- It stiffens the left cheek of a horse bit where the shank passes through a swivel sleeve, and it is part of the cheek's ornament.
- Datum: bar axis, on the upright shank axis.
- Shank: 8 mm rod, straight from +43 to −24 mm, then bent to the rear through 35 degrees on a 50 mm radius. This piece is welded to it above and below the sleeve.
- Sleeve: 13 mm outside, 46.5 mm long, centred on the datum. It can shift 0.75 mm up or down and 0.2 mm sideways, and must not be touched.
- The upper weld needs a flat underside at +24 mm; a ring's weld starts at about +39 mm.
- Twelve studs on the outer face: 3.6 mm heads, stems 2.08 mm by 2 mm, pressed in.
- The lower shank brings up to 15 N·m of bending to the −24 mm level, which the two rods share.
- Lips and hands touch it. Wet, always bright. 400 a year.

To share the bending, the brace must tie the shank together across the sleeve, so it is an S of the same 8 mm 304 rod, bent cold.

Its top meets the shank at +31.5 mm. The rod's underside is then at +27.5 mm, which leaves 3.5 mm for the weld above its flat face. The end is coped to the shank's 4 mm radius for a close joint.

From there it bows to the rear on a 26 mm radius, runs straight for 9 mm, and comes back in past the sleeve's lip with 1.5 mm to spare, or 1.0 mm with all play taken up. A last curl of 12 mm radius, 1.5 rod diameters, touches the shank's bend, so the lower seam can't draw the two rods together as it cools.

The tail tapers over 12 mm from 8 to 2.2 mm and has a rounded tip, so it doesn't prick. Twelve spot-faced 2 mm holes at 7.2 mm pitch take the studs. How the two rods share the load is still to be tested.

The part in CadQuery (millimetres):

```python
"""Left brace."""

import math
import cadquery as cq

ROD_D = 8
LOOP_R, LOOP_Y, LOOP_ANGLE, BRACE_STRAIGHT = 26, 5.5, 126, 9
BRACE_BENDS = [(25, 35), (100, 12)]  # the curl lies against the shank, and the waist passes the sleeve's lip by 1.5
HORN = 3  # the brace's cope ends this far short of the shank's axis
TAIL_L, TAIL_D, TIP_R = 12, [ROD_D, 7.6, 6.5, 4.7, 2.2], 1  # diameters at even steps to the tip
SEAT_D, SEAT_DEPTH, HOLE_D, HOLE_DEPTH = 3.8, 0.6, 2, 3  # each stud's spot face, and the hole that the stud is pressed into
BRACE_DOTS = (9, 7.2, 12)

# each leg of the brace: its length and the angle it turns through
BRACE = [(LOOP_R * math.radians(LOOP_ANGLE), -math.radians(LOOP_ANGLE)), (BRACE_STRAIGHT, 0)]
BRACE += [(radius * math.radians(angle), math.radians(angle)) for angle, radius in BRACE_BENDS]
TAIL_START = sum(length for length, turn in BRACE) - TAIL_L


def across(distance):
    """The plane square to a rod, so far along it."""
    x, y, heading = 0, LOOP_Y + LOOP_R, 0
    for length, turn in BRACE:
        step = min(distance, length)
        half = turn * step / length / 2
        chord = step * math.sin(half) / half if half else step
        x += chord * math.cos(heading + half)
        y += chord * math.sin(heading + half)
        heading += 2 * half
        distance -= step
    return cq.Plane(origin=(x, y, 0), xDir=(0, 0, 1), normal=(math.cos(heading), math.sin(heading), 0))


def point(distance):
    return across(distance).origin.toTuple()[:2]


def along(first, pitch, count):
    return [point(first + k * pitch) for k in range(count)]


BRACE_SEATS = along(*BRACE_DOTS)


def make_tail():
    sections = [
        cq.Workplane(across(TAIL_START + TAIL_L * k / (len(TAIL_D) - 1))).circle(d / 2).val()
        for k, d in enumerate(TAIL_D)
    ]
    tail = cq.Workplane(obj=cq.Solid.makeLoft(sections))
    return tail.edges().sort(lambda e: e.Length())[0].fillet(TIP_R)


def make_brace_rod():
    loop_end = BRACE[0][0]
    straight_end = loop_end + BRACE_STRAIGHT
    waist_end = straight_end + BRACE[2][0]
    path = (
        cq.Workplane("XY")
        .moveTo(*point(HORN))
        .threePointArc(point((HORN + loop_end) / 2), point(loop_end))
        .lineTo(*point(straight_end))
        .threePointArc(point((straight_end + waist_end) / 2), point(waist_end))
        .threePointArc(point((waist_end + TAIL_START) / 2), point(TAIL_START))
        .wire()
    )
    shank = cq.Workplane("XZ", origin=(0, LOOP_Y + LOOP_R, 0)).circle(ROD_D / 2).extrude(ROD_D, both=True)
    return cq.Workplane(across(HORN)).circle(ROD_D / 2).sweep(path).union(make_tail()).cut(shank)


side = 1
top = cq.Workplane("XY", origin=(0, 0, side * ROD_D / 2))
seats = top.pushPoints(BRACE_SEATS).circle(SEAT_D / 2).extrude(SEAT_DEPTH, both=True)
holes = top.pushPoints(BRACE_SEATS).circle(HOLE_D / 2).extrude(HOLE_DEPTH, both=True)

result = make_brace_rod().cut(seats).cut(holes)
```
